Please draw the left ear of our toy puppy: a soft-looking, hanging ear, about 65 mm long, that rises as the dog sings.

Take the hinge pin as datum. It is a 2 mm steel pin, 12 mm long, lying fore and aft, and it turns in a knuckle on the head that is 6.2 mm wide and 4.8 mm across. The ear has to hold the pin firmly, and the pin can only be put in from behind.

A rod with a rounded end, 3.6 mm across, pushes outward 6.6 mm below the pin. Its tip moves from 5.5 to 13.5 mm outside the pin. The ear must hang at the start and stand out by 45 degrees at the end. The rod pushes with only 0.5 N there, so keep the ear under 15 g.

The head's side bulges up to 6.2 mm outside the pin, some 30 mm below it and 18 mm behind. The ear may reach 30 mm outside the pin. Children pull it with 90 N, and the dog falls from 850 mm. Yearly quantity: 100,000.

A light, tough shell suits both the weak push and the falls, so the ear is a hollow ABS dome with a 1.8 mm wall, estimated at 6 g. It is about 69 mm long and 40 mm wide over a bead that stiffens the rim.

The rim is not flat. It bows outward by up to about 7 mm, and the ear is turned by 5 degrees so that its rear edge stands further out. Both keep it off the bulge of the head. The dome reaches about 24 mm outside the pin.

Two lugs, 2.7 mm thick at their tips, straddle the knuckle with 0.2 mm to spare on each side there, and 0.1 mm further out, as their draft thickens them. Their holes are 1.96 mm, tight on the pin. One straight core from behind, through the rim, forms both holes, and the pin goes in the same way.

Between the lugs stands a rib whose edge lies 5.5 mm outside the pin. The rod pushes on it. As the ear rises to 45 degrees, the contact slides from 6.6 to about 13 mm below the pin, so the rib runs on to 16 mm.

CAD program (CadQuery, mm):

```python
"""Left ear, drawn about the middle of its hinge pin: X aft, Y up, Z outward from the head."""

import math
import cadquery as cq

DRAFT = 1
PLAY = 0.1
GROOVE_WIDTH, GROOVE_DEPTH = 0.9, 0.4
PIN_D = 2
PRESS = 0.04
EAR_ROWS = [(-5.5, 0, 0, -2.5), (-5.5, 7.5, 7, -2.5), (7.5, 16.5, 14, 0.5), (27, 20.5, 19.5, 8.5), (47, 16.5, 13, 6), (61.5, 8.5, 6.5, 4), (61.5, 0, 0, 4)]  # down, half width, dome, middle
EAR_BEAD, EAR_WALL, EAR_TOE, EAR_GROOVE, EAR_SET = (0.8, 1.6), 1.8, 5, 12, -0.6
EAR_LUG = (3.2, 6)
EAR_KNUCKLE = 2.4
EAR_PAD = 5.5
RIB = 1.8
EAR_PLANE = cq.Plane(origin=(EAR_SET, 0, 0), xDir=(0, -1, 0), normal=(-math.sin(math.radians(EAR_TOE)), 0, math.cos(math.radians(EAR_TOE))))


def slope(degrees):
    return math.tan(math.radians(degrees))


def halving(holds, low, high):
    """The value up to which the test holds."""
    for _ in range(24):
        low, high = ((low + high) / 2, high) if holds((low + high) / 2) else (low, (low + high) / 2)
    return low


def blend(rows, t):
    """The row at t, from 0 to 1, on the cubic curve that the rows steer."""
    spans = len(rows) - 3
    knots = [0] * 3 + [k / spans for k in range(spans + 1)] + [1] * 3
    first = min(max(int(t * spans), 0), spans - 1)
    near = list(rows[first:first + 4])
    for step in (1, 2, 3):
        for j in range(3, step - 1, -1):
            share = (t - knots[first + j]) / (knots[first + j + 4 - step] - knots[first + j])
            near[j] = [p + share * (q - p) for p, q in zip(near[j - 1], near[j])]
    return near[3]


# The ear's skin, in the coordinates of EAR_PLANE

def row(t):
    return blend(EAR_ROWS, t)


def spot(t, angle):
    down, half, dome, middle = row(t)
    return cq.Vector(down, half * math.cos(angle), middle + dome * math.sin(angle))


def normal(t, angle, step=1e-4):
    return (spot(t, angle + step) - spot(t, angle - step)).cross(spot(t + step, angle) - spot(t - step, angle)).normalized()


def stations(sections=26):
    """Where the sections lie: evenly along the skin, closer where it turns."""
    fine = [k / 400 for k in range(401) if 2 * row(k / 400)[2] > 1]
    quarters = [k * math.pi / 2 for k in range(4)]
    run = [0]
    for a, b in zip(fine, fine[1:]):
        run.append(run[-1] + sum((spot(b, q) - spot(a, q)).Length + 12 * (normal(b, q) - normal(a, q)).Length for q in quarters))
    places = []
    for k in range(sections):
        mark = run[-1] * k / (sections - 1)
        i = min(sum(r <= mark for r in run), len(run) - 1) - 1
        places.append(fine[i] + (fine[i + 1] - fine[i]) * (mark - run[i]) / (run[i + 1] - run[i]))
    return places


def loop(points):
    """A smooth closed wire."""
    return cq.Wire.assembleEdges([cq.Edge.makeSpline(points, periodic=True, parameters=list(range(len(points) + 1)))])


def body(depth=0.0, seam=-90):
    """The solid that lies this deep under the skin."""
    wires, count = [], 24
    places = stations()
    angles = [math.radians(seam + 360 * k / count) for k in range(count)]
    for t in places:
        ring = [spot(t, a) - normal(t, a) * depth for a in angles]
        if t in (places[0], places[-1]):
            x = sum(p.x for p in ring) / count
            ring = [cq.Vector(x, p.y, p.z) for p in ring]
        wires.append(loop(ring))
    return cq.Workplane(obj=cq.Solid.makeLoft(wires).moved(cq.Location(EAR_PLANE)))


def level(p):
    """Under 1 inside the skin, and over 1 outside."""
    _, half, dome, middle = row(halving(lambda t: row(t)[0] < p.x, 0.001, 0.999))
    return (p.y / half) ** 2 + ((p.z - middle) / dome) ** 2


def rise(point):
    steps = (cq.Vector(0.01, 0, 0), cq.Vector(0, 0.01, 0), cq.Vector(0, 0, 0.01))
    return cq.Vector(*((level(point + step) - level(point - step)) / 0.02 for step in steps))


def nearest(point):
    """The point of the skin nearest to this one, and the skin's normal there."""
    for _ in range(4):
        up = rise(point)
        point = point - up * ((level(point) - 1) / up.dot(up))
    return point, up.normalized()


def girth(centre, angles):
    """The points of the skin that a ray from the centre meets as it turns across the ear."""
    points = []
    for a in angles:
        way = cq.Vector(0, math.cos(math.radians(a)), math.sin(math.radians(a)))
        points.append(centre + way * halving(lambda s: level(centre + way * s) < 1, 0, 70))
    return points


def groove(points):
    """A smooth V-shaped panel line on the skin, through points near it."""
    path = cq.Edge.makeSpline(points)
    count = round(path.Length() / 3) + 2
    spots = [nearest(path.positionAt(k / count)) for k in range(count + 1)]
    on = [point for point, _ in spots]
    ribs = []
    for (point, out), before, after in zip(spots, [on[0], *on], [*on[1:], on[-1]]):
        across = out.cross(after - before).normalized() * GROOVE_WIDTH
        ribs.append([point - out * GROOVE_DEPTH, point + out * GROOVE_DEPTH + across, point + out * GROOVE_DEPTH - across])
    rails = [cq.Edge.makeSpline([rib[k] for rib in ribs], parameters=list(range(count + 1))) for k in range(3)]
    sides = [cq.Face.makeRuledSurface(rails[k - 1], rails[k]) for k in range(3)]
    ends = [cq.Face.makeFromWires(cq.Wire.makePolygon(ribs[k], close=True)) for k in (0, -1)]
    solid = cq.Solid.makeSolid(cq.Shell.makeShell(sides + ends))
    return cq.Workplane(obj=solid.moved(cq.Location(EAR_PLANE)))


def grown(ring, by):
    """The points of a closed outline, moved outward."""
    turn = math.copysign(1, sum(a[0] * b[1] - b[0] * a[1] for a, b in zip(ring, [*ring[1:], ring[0]])))
    out = []
    for a, b, c in zip([ring[-1], *ring], ring, [*ring[1:], ring[0]]):
        p, q = (cq.Vector(n[1] - m[1], m[0] - n[0], 0).normalized() * turn for m, n in ((a, b), (b, c)))
        move = (p + q) * (by / (1 + p.dot(q)))
        out.append((b[0] + move.x, b[1] + move.y))
    return out


def block(x0, y0, x1, y1, z0, z1):
    """An oblong at z0, widening by the draft on its way up to z1."""
    wide, high = abs(x1 - x0), abs(y1 - y0)
    more = 2 * (z1 - z0) * slope(DRAFT)
    return (
        cq.Workplane("XY", origin=((x0 + x1) / 2, (y0 + y1) / 2, z0))
        .rect(wide, high)
        .workplane(offset=z1 - z0)
        .rect(wide + more, high + more)
        .loft(ruled=True)
    )


def behind_ear(by):
    """All that lies behind the ear's curved rim, moved outward by so much."""
    line = [(down, middle + by) for down, _, _, middle in (row(0.06 + 0.088 * k) for k in range(11))]
    (x0, z0), (x1, z1) = line[0], line[-1]
    return (
        cq.Workplane(cq.Plane(EAR_PLANE.origin, EAR_PLANE.xDir, EAR_PLANE.yDir * -1))
        .workplane(offset=-60)
        .spline(line[1:-1])
        .lineTo(x1 + 60, z1)
        .lineTo(x1 + 60, -60)
        .lineTo(x0 - 60, -60)
        .lineTo(x0 - 60, z0)
        .close()
        .extrude(120)
    )


def ear_bead():
    """The bead around the rim."""
    places = (0.03, 0.08, 0.15, 0.25, 0.37, 0.5, 0.63, 0.75, 0.85, 0.92, 0.97)
    edge = [spot(0, 0), *(spot(t, 0) for t in places), spot(1, 0), *(spot(t, math.pi) for t in places[::-1])]
    rim = [EAR_PLANE.toWorldCoords(p).toTuple()[:2] for p in edge]
    z0, z1, by = -8, 14, EAR_BEAD[0] + 0.1
    wires = [loop([cq.Vector(x, y, z) for x, y in grown(rim, by - (z - z0) * slope(DRAFT))]) for z in (z0, z1)]
    return cq.Workplane(obj=cq.Solid.makeLoft(wires, True)).intersect(behind_ear(0.3 + EAR_BEAD[1]))


def ear_lug(s):
    r = EAR_KNUCKLE - 0.2
    return (
        cq.Workplane("YZ")
        .moveTo(-r, 0)
        .threePointArc((0, -r), (r, 0))
        .lineTo(EAR_KNUCKLE + 0.4, 20)
        .lineTo(-EAR_KNUCKLE - 0.4, 20)
        .close()
        .extrude(s * 2 * EAR_LUG[1])
        .intersect(block(s * (EAR_LUG[0] + PLAY), -5, s * EAR_LUG[1], 5, -3, 22))
    )


def ear_pin_hole():
    """The pin goes in from behind, through the rim, and is tight in both lugs."""
    tight = cq.Workplane("YZ", origin=(-EAR_LUG[1] - 0.3, 0, 0)).circle(PIN_D / 2 - PRESS / 2).extrude(2 * EAR_LUG[1] + 1.3)
    free = cq.Workplane("YZ", origin=(EAR_LUG[1] + 0.3, 0, 0)).circle(PIN_D / 2 + 0.15).extrude(45 - EAR_LUG[1] - 0.3)
    return tight.union(free)


def make_left_ear():
    skin = body().union(ear_bead())
    # The room inside the shell with all that lies past its seam, less the rib and lugs that stand in it
    core = (
        behind_ear(0.3)
        .union(body(EAR_WALL))
        .cut(block(-RIB / 2, -16, RIB / 2, -3.5, EAR_PAD, 30))
        .cut(ear_lug(-1))
        .cut(ear_lug(1))
    )
    line = groove(girth(cq.Vector(EAR_GROOVE, 0, 2.5), range(10, 171, 20)))
    return skin.cut(core).cut(line).cut(ear_pin_hole())


result = make_left_ear()
```
